- Target that an M8 inductive switch detects, to report a gripper jaw's position.
- Datum for heights: the floor of the channel in which the jaw slides.
- It sits in a groove in the jaw's underside, 16 wide, with its roof at 11.8. The groove's closed end has 4.5 corner radii.
- An M8 × 1 screw along the groove, axis at 6, moves it by hand. It must not turn with the screw.
- From the groove's closed end to the screw's head there are 27.5; at least 18 of adjustment is needed.
- The switch looks up through a 6.5 window, its face at −0.6. It needs steel within 1.5 of that face.
- It travels with the jaw and must never touch the floor.
- Light load, some grease; 3,000 a year.

The switch needs only a block of magnetic steel, so this is a slice of bright flat bar: 15 × 11 mm in section, sawn 5 mm long, then drilled and tapped M8 × 1. That section is drawn to order, so the bar's own faces do the work and need no milling. 11SMnPb30 taps cleanly, and blackening protects it under the grease.

Centred on the screw, the block's lower face runs 0.5 mm above the floor and 1.1 mm from the switch. Its upper face has 0.3 mm to the groove's roof, so it can tilt only about 2° before the roof stops it turning.

The 11 mm height leaves 1.5 mm of steel above and below the thread.

The 5 mm length gives five turns of thread. Its corners meet the groove's end radii 2.4 mm before the end wall, which still leaves 20 mm of adjustment.

CAD program (CadQuery, mm):

```python
"""Switch cam.

The origin lies on the screw's axis, 6 above the channel's floor. Z runs along the screw, and X is the height.
"""

import cadquery as cq

CAM_L = 5
CAM_W = 15
CAM_H = 11
CAM_SCREW = 8

result = (
    cq.Workplane("XY")
    .rect(CAM_H, CAM_W)
    .circle(CAM_SCREW / 2)
    .extrude(CAM_L)
)
```
